The equipment frame of our greenhouse robot stands on two long beams of aluminium box section, 50 wide, 75 high, with 3 mm walls. Steel hangers are bolted to the beams' sides. Each M10 bolt crosses a beam horizontally through its 50 mm width, 21 mm above the underside, and is tightened to a clamp force of 10 kN. The thin walls would cave in under that. Design the part that takes the clamp force inside the beam. The hanger must still lie flat on the beam's side, and the part must not shift or fall out when a bolt is removed. The beams are welded up with the rest of the subframe and then coated; you may choose the size of the hole through them. The robot works in damp air. There are eight bolts on a robot, so we need 160 a year.

The clamp force has to go from one side of the beam to the other without loading the 3 mm walls, so a plain tube round the bolt is enough. It is 50 mm long, the width of the beam, and ends level with both sides; with the welds ground flush, the hanger lies flat.

The bore is 11 mm, the normal clearance for M10. With 16 mm outside, the section is π/4 × (16² − 11²) = 106 mm², and 10 kN gives 94 MPa. That matters because the tube is welded in, and 6061 softens near a weld to roughly 110 MPa. A wall of 1.5 mm would leave 59 mm² and 170 MPa, which is too much there.

Aluminium 6061 welds to the beam and is coated with it. Each piece is sawn from tube, with no further shaping.

The part in build123d (millimetres):

```python
"""Crush sleeve."""

from build123d import *

Z = Vector(0, 0, 1)


def disc(d, x=0, y=0):
    return Face(Wire.make_circle(d / 2, Plane((x, y, 0))))


def pierced(face, d, spots):
    return face.cut(*(disc(d, *spot) for spot in spots)).face()


BEAM = (50, 75)
SLEEVE_D = 16

with BuildPart() as sleeve:
    extrude(pierced(disc(SLEEVE_D), SLEEVE_D - 5, [(0, 0)]), BEAM[0], Z)

result = sleeve.part
```
